Two refrigerant tubes cross the wall between cabinet air and outdoor air through an open notch. A fitter will fill that notch with sealant from the outdoor side, and needs something on the cabinet side to gun it against. That backing is your part.

Measure across from the case's left wall, and down the partition from the notch's top edge. The notch is 22 mm wide, starting at the wall, and 52 mm high. Both tubes are centred 14 mm from the wall: one of 7.94 mm at 9 mm down, one of 2.5 mm at 44.6 mm down. They cross 11° off square.

A strip 5 mm wide along the wall belongs to another sealant bead. The coil's end plate stands 54 mm from the wall.

The tubes are already brazed at both ends, so the fitter cuts the part open with a knife to get it round them. It must stay put while the sealant is wet. Yearly need: 3,000.

This is a dam for wet sealant, fitted round tubes that can't be threaded through it. Soft closed-cell foam suits that: it is die-cut, sticks to the partition by its own adhesive, and closes again after the fitter's cut.

The pad is 33 x 72 mm and 3 mm thick. It laps the sheet by 10 mm above and below the notch and by 16 mm at the right, which gives the adhesive flat metal on three sides. The left edge stops 5 mm from the wall, where the other bead runs.

The larger hole is 7.94 mm, the tube's own size, and the foam gives enough for the 11° crossing. The smaller is 3 mm for the 2.5 mm tube; the sealant covers the gap.

Both holes are centred 9 mm from the left edge. The knife therefore has only 5 mm of foam to cut at the large hole and 7.5 mm at the small one.

The part in OpenSCAD (millimetres):

```openscad
// Pipe seal, seen from the cabinet side; its adhesive face is at z = 0.
// x runs from the case's middle, y up the partition from a bend above the notch:
// the left wall is at x = -222, the notch's top edge at y = -98.

$fn = 96;

WIDTH = 446;
SHEET = 1.0;
SIDE = WIDTH / 2;
PIPE_SEAL = 3;
LINING = 5;
LINED = SIDE - SHEET - LINING;
KNEE_Z = 440;
SLOPE_ANGLE = 11;
NOTCH_X = -200;  // the notch's right edge; it is open to the wall at its left
NOTCH_FROM = 98;
NOTCH_TO = 150;
TUBE = 7.94;
PIPE_X = -208;
OUTLET_Z = 335;
CAPILLARY_Z = 300;

function down_slope(z) = (KNEE_Z - z) / cos(SLOPE_ANGLE);

module between(x0, x1, z0, z1) {
    translate([x0, z0])
        square([x1 - x0, z1 - z0]);
}

module seal() {
    linear_extrude(height = PIPE_SEAL)
        difference() {
            between(-LINED, NOTCH_X + 16, -NOTCH_TO - 10, 10 - NOTCH_FROM);
            for (hole = [[OUTLET_Z, TUBE], [CAPILLARY_Z, 3]])
                translate([PIPE_X, -down_slope(hole[0])])
                    circle(d = hole[1]);
        }
}

seal();
```
